Design the tyre for the idle wheels of a pool cleaner; 80,000 a year are needed.

Datum: the wheel's axis and its inner face. The plastic rim is 122 mm in diameter and 19 mm wide. Round it runs a ridge 1 mm high, from 2.2 to 3.6 mm out from the inner face. The axle is 72 mm above the pool floor, which sets the outside diameter at 144 mm. The machine's side is 3 mm inward of the datum face; outward the tyre may reach 20 mm.

In water each wheel carries little more than 1 N, yet it must roll without slipping sideways on tiles and liner. Set down on the bank full of water, it carries 40 N. The tyre has to stay on without glue, and should show a bold tread from the side, since the wheels are what the buyer sees first. Chlorine and sun.

Grip at 1 N of load calls for a soft material, and staying on without glue calls for one that stretches. A moulded TPE tyre gives both.

The seat is 120.6 mm in diameter on a 122 mm rim, so it is stretched by about 1%. A matching groove drops over the rim's ridge and stops it from walking off. Only the inner 11 mm grip; further out the bore clears the rim by 1.4 to 2 mm a side, which makes it easier to push on.

The tread is 20 mm wide at five lugs. Between them the outer side is cut back to about 10 mm, which gives the bold outline.

Solid, the section would be over 11 mm thick, slow to cool and full of sinks. I core it from behind: a ring groove 7.5 mm deep, and hollows to 16.5 mm behind the lugs. That leaves 3 mm under the tread and 3.5 mm at the lugs' faces, so they give a little on tiles.

CAD program (build123d, mm):

```python
"""Tyre."""

from build123d import *

WHEEL_R = 72
WHEEL_WIDTH = 20
RIM_R = 61
LUGS = 5
LUG_CORE = 37
BEAD = [(0, 2.2), (1, 2.6), (1, 2.9), (0, 3.6)]  # out from the rim, z: the tyre is stretched over it


def across(x):
    """The plane square to the x axis at x: its x is y, its y is z."""
    return Plane.YZ.offset(x)


def outline(plane, *corners):
    face = Face(Wire.make_polygon([plane.from_local_coords(corner) for corner in corners]))
    return face if face.normal_at().dot(plane.z_dir) > 0 else Face(Wire.make_polygon([plane.from_local_coords(corner) for corner in corners[::-1]]))


def half_section(*corners):
    """r, z corners of a round piece."""
    return outline(Plane.XZ, *corners)


grip = RIM_R - 0.7
with BuildPart() as tyre:
    revolve(half_section((grip + 0.2, 0), (WHEEL_R - 0.6, 0), (WHEEL_R, 0.8), (WHEEL_R - 0.2, WHEEL_WIDTH - 1), (WHEEL_R - 1.2, WHEEL_WIDTH), (RIM_R + 2, WHEEL_WIDTH),
                         (RIM_R + 1.4, 12), (grip, 11), *[(grip + 0.15 + out, z) for out, z in BEAD[::-1]]), Axis.Z)
    notch = loft([outline(across(x), (-half, floor), (half, floor), (half + 7, floor + 12), (-half - 7, floor + 12)) for x, half, floor in ((WHEEL_R + 1, 15.5, 10), (RIM_R - 8, 11, 16))], mode=Mode.PRIVATE)
    with PolarLocations(0, LUGS):
        add(notch, mode=Mode.SUBTRACT)
    revolve(half_section((65.2, 0), (69, 0), (68.8, 7.5), (65.4, 7.5)), Axis.Z, mode=Mode.SUBTRACT)  # cored from behind
    core = revolve(half_section((65.4, 7.5), (68.8, 7.5), (68.6, 16.5), (65.6, 16.5)), Axis.Z, LUG_CORE, mode=Mode.PRIVATE)
    with PolarLocations(0, LUGS, 180 / LUGS - LUG_CORE / 2):
        add(core, mode=Mode.SUBTRACT)

result = tyre.part
```
